- Closes the corner between the hood's right side and the robot's narrower nose, and carries a work lamp.
- Datum: floor level at the robot's middle; x aft, y right, z up.
- Hood side: 2 mm steel sheet with its outer face at y 505. Its front edge runs from (x -713, z 415) to (-582, 551); it can carry the cheek.
- Nose: a flat wall at y 310, which must not be rubbed.
- Hood front: a flat panel across the robot, which must not be touched. Its outer face rises from (x -582, z 542) and leans 15° aft.
- A bracket on the nose offers an M6 thread at (-758, 384, 469), in a flat face that looks forward, outboard and up, along (-0.77, 0.49, 0.41).
- Lamp: foot centre at (-662, 418), two M5 screws 22 mm apart, and a 5 mm lead through a grommet for a 9 mm hole. Its head is built to shine level from a seat that slopes 15° down toward the front.
- Cooling air must be able to leave underneath.
- Rain, spray, radiant heat. 40 a year.

The hood's edge slopes 46° and the lamp wants a seat of 15°, so a single flat sheet can't serve both. I split the surface into four flat facets that meet at a peak at (-705, 430, 518). They fold from one laser-cut blank of 2 mm DC01, which welds to the hood's sheet; a pressed corner would need a tool for 40 pieces.

The upper facet behind the peak slopes 15°, as the lamp's foot asks. It has the two screw holes and a 9 mm hole for the grommet.

The large front facet takes the M6 screw through a 6.6 mm hole, so the corner is held at the nose as well as along its weld. The inner edges stop short of the nose wall, so paint isn't rubbed through. There is no bottom face, and the air leaves there.

CAD program (build123d, mm):

```python
"""Right cheek."""

from math import acos, degrees, hypot, tan
from build123d import *

SEAM = 0.05
CORNER_GAP, CORNER_SEAM = 0.4, 0.02  # between the flanges of one folded piece; between two pieces that are welded corner to corner
CLEAR = {3: 3.4, 4: 4.5, 5: 5.5, 6: 6.6, 8: 9, 10: 11, 12: 13.5, 16: 17.5}
CUT = Mode.SUBTRACT
HOME = Location()
AFT = (1, 0, 0)
FORE = (-1, 0, 0)
RIGHT = (0, 1, 0)
UP = (0, 0, 1)


def spot(origin, z=UP, x=None):
    """A place whose z axis points along z."""
    z = Vector(z).normalized()
    x = Vector(x or (AFT if abs(z.X) < 0.9 else RIGHT))
    return Plane(origin, x - z * x.dot(z), z).location


def on(places, *more):
    return [p * m for p in places for m in more]


def grid(xs, ys, z=0.0):
    return [Pos(x, y, z) for x in xs for y in ys]


def pm(v):
    return (-v, v)


def rod(d, z0, z1, at=(HOME,), mode=Mode.ADD):
    with Locations(*on(at, Pos(0, 0, (z0 + z1) / 2))):
        Cylinder(d / 2, abs(z1 - z0), mode=mode)


def drill(places, d, depth):
    """Holes that run down from their places."""
    rod(d, -depth, 0.5, places, CUT)


def inset(points, by):
    """Moves each edge of a polygon inward by its own distance."""
    by = by if isinstance(by, (list, tuple)) else [by] * len(points)
    ends = list(zip(points, points[1:] + points[:1]))
    hand = 1 if sum(a[0] * b[1] - b[0] * a[1] for a, b in ends) > 0 else -1
    normals = [(-hand * (b[1] - a[1]) / (n := hypot(b[0] - a[0], b[1] - a[1])), hand * (b[0] - a[0]) / n) for a, b in ends]
    corners = []
    for k, p in enumerate(points):
        (ax, ay), (bx, by_), u, v = normals[k - 1], normals[k], by[k - 1], by[k]
        det = ax * by_ - ay * bx
        corners.append((p[0] + (u * by_ - v * ay) / det, p[1] + (v * ax - u * bx) / det))
    return corners


def folded(t, r, out, *faces, meets=(), lands=None, gap=SEAM, relief=0.5):
    """Folded sheet, t thick with inner radius r. Faces are the corners of its outer skin, and out points away from the first.

    Each further face is bent up from the first one before it that shares an edge. Other shared edges, those shared with
    the neighbours in meets, and those that stand on the plane lands are cut back to seams.
    """
    def edges(face):
        return list(zip(face, face[1:] + face[:1]))

    def normal(face):
        return sum((a.cross(b) for a, b in edges(face)), Vector()).normalized()

    def shared(face, other):
        return next(((k, (a - c).length < 0.01) for k, (a, b) in enumerate(edges(face)) for c, d in edges(other)
                     if min((a - c).length + (b - d).length, (a - d).length + (b - c).length) < 0.02), None)

    skins, parent = [[Vector(p) for p in face] for face in (*faces, *meets)], {}
    if normal(skins[0]).dot(Vector(out)) < 0:
        skins[0].reverse()
    for k in range(1, len(skins)):
        parent[k] = next((j for j in range(k) if shared(skins[j], skins[k])), None)
        if parent[k] is not None and shared(skins[parent[k]], skins[k])[1]:
            skins[k].reverse()
    normals, flats, solids = [normal(s) for s in skins], [], []

    def corner(j, k):
        """The angle between two faces, and whether the skin is the outside of the bend."""
        a, b = edges(skins[j])[shared(skins[j], skins[k])[0]]
        return acos(max(-1, min(1, normals[j].dot(normals[k])))), normals[k].dot(normals[j].cross(b - a)) < 0

    for j, skin in enumerate(skins[:len(faces)]):
        back = [gap] * len(skin)
        for k, (a, b) in enumerate(edges(skin)):
            if lands and max(abs(lands.to_local_coords(p).Z) for p in (a, b)) < 0.01:
                back[k] += t / tan(acos(abs(normals[j].dot(lands.z_dir))))
        for k, other in enumerate(skins):
            if k != j and (edge := shared(skin, other)):
                angle, convex = corner(j, k)
                bend = k < len(faces) and (parent.get(k) == j or parent.get(j) == k)
                back[edge[0]] = (t * convex + r * bend) * tan(angle / 2) + (0 if bend else CORNER_GAP if k < len(faces) else CORNER_SEAM) / 2
        plane = Plane(skin[0], z_dir=normals[j])
        flats.append([plane.from_local_coords(p) for p in inset([tuple(plane.to_local_coords(p))[:2] for p in skin], back)])
        solids.append(Solid.extrude(Face(Wire.make_polygon(flats[j])), normals[j] * -t))
    for k in range(1, len(faces)):
        j = parent[k]
        (a, b), (c, d) = edges(flats[j])[shared(skins[j], skins[k])[0]], edges(flats[k])[shared(skins[k], skins[j])[0]]
        angle, convex = corner(j, k)
        way, n = (b - a).normalized(), normals[j]
        bent = {shared(skins[j], skins[i])[0] for i in range(len(faces)) if parent.get(i) == j}
        beside = [(shared(skins[j], skins[k])[0] + step) % len(skins[j]) for step in (-1, 1)]
        acute = [max(0, (p - q).normalized().dot(way)) for p, q in (edges(skins[j])[i] for i in beside)]
        first, last = ((relief * t + 16 * lean) * (i in bent) for i, lean in zip(beside, acute))  # corner reliefs, with room for the punch
        a, b = a + way * max(first, (d - a).dot(way)), b + way * min(-last, (c - b).dot(way))
        axis = Axis(a + n * (-r - t if convex else r), n.cross(normals[k]))
        solids.append(Solid.revolve(Face(Wire.make_polygon([a, b, b - n * t, a - n * t])), degrees(angle), axis))
    add(solids[0].fuse(*solids[1:], tol=1e-4) if solids[1:] else solids[0])


def at_y(points, y):
    return [(p[0], y, p[1]) for p in points]


HULL_HALF = 310
SKIN_Y = 505
SKIN_T = 2
TOE, KNEE, CHIN = (-713, 415), (-582, 551), (-494, 874)
NAPE = (660, 1153)
SHOULDER, HIP, HEEL = (881, 1153), (919, 733), (742, 415)
SCOOP = [(-16, 1014), (519, 1014), (519 + (NAPE[0] - 519) * 2 / 3, 1014 + (NAPE[1] - 1014) * 2 / 3), (462, 1135), (15, 1068)]
CHEEK_NOSE, CHEEK_PEAK, CHEEK_ROOT = (-803, HULL_HALF + 1.5, 476), (-705, 430, 518), (KNEE[0] - 3, HULL_HALF + 1.5, KNEE[1] - 1)


def cheek_faces():
    toe, knee = at_y([TOE, KNEE], SKIN_Y)
    n = (Vector(CHEEK_PEAK) - Vector(CHEEK_NOSE)).cross(Vector(toe) - Vector(CHEEK_NOSE))
    foot = (CHEEK_NOSE[0] + n.Z / n.X * (CHEEK_NOSE[2] - 428), CHEEK_NOSE[1], 428)
    return [[CHEEK_NOSE, CHEEK_PEAK, CHEEK_ROOT], [CHEEK_PEAK, knee, CHEEK_ROOT], [foot, toe, CHEEK_PEAK, CHEEK_NOSE], [toe, knee, CHEEK_PEAK]]


def on_face(face, x=None, y=0.0, z=None, ahead=FORE):
    """A place on a sloping face, with one of x and z left to follow; its z looks up or forward."""
    a, b, c = (Vector(p) for p in face[:3])
    n = (b - a).cross(c - a).normalized()
    n = n if n.Z - n.X > 0 else -n
    p = (x, y, a.Z - (n.X * (x - a.X) + n.Y * (y - a.Y)) / n.Z) if z is None else (a.X - (n.Y * (y - a.Y) + n.Z * (z - a.Z)) / n.X, y, z)
    return spot(p, n, ahead)


CHEEK = cheek_faces()
SIDE_FACE = at_y([TOE, KNEE, CHIN, *SCOOP[:2], NAPE, SHOULDER, HIP, HEEL], SKIN_Y)
CHEEK_SCREW = on_face(CHEEK[2], y=385, z=470, ahead=RIGHT)
NOSE_LAMP = on_face(CHEEK[1], -662, 418)
LAMP_HOLES = grid([0], pm(11))
LEAD_HOLE = 9


def seat(places, pattern, d, lead, t=SKIN_T):
    """The holes under a unit: for its screws, and in the middle for its lead or hose."""
    drill(on(places, *pattern), CLEAR[d], t)
    drill(places, lead, t)


with BuildPart() as part:
    folded(SKIN_T, SKIN_T, UP, *CHEEK, meets=[SIDE_FACE], gap=1)
    drill([CHEEK_SCREW], CLEAR[6], SKIN_T)
    seat([NOSE_LAMP], LAMP_HOLES, 5, LEAD_HOLE)

result = part.part
```
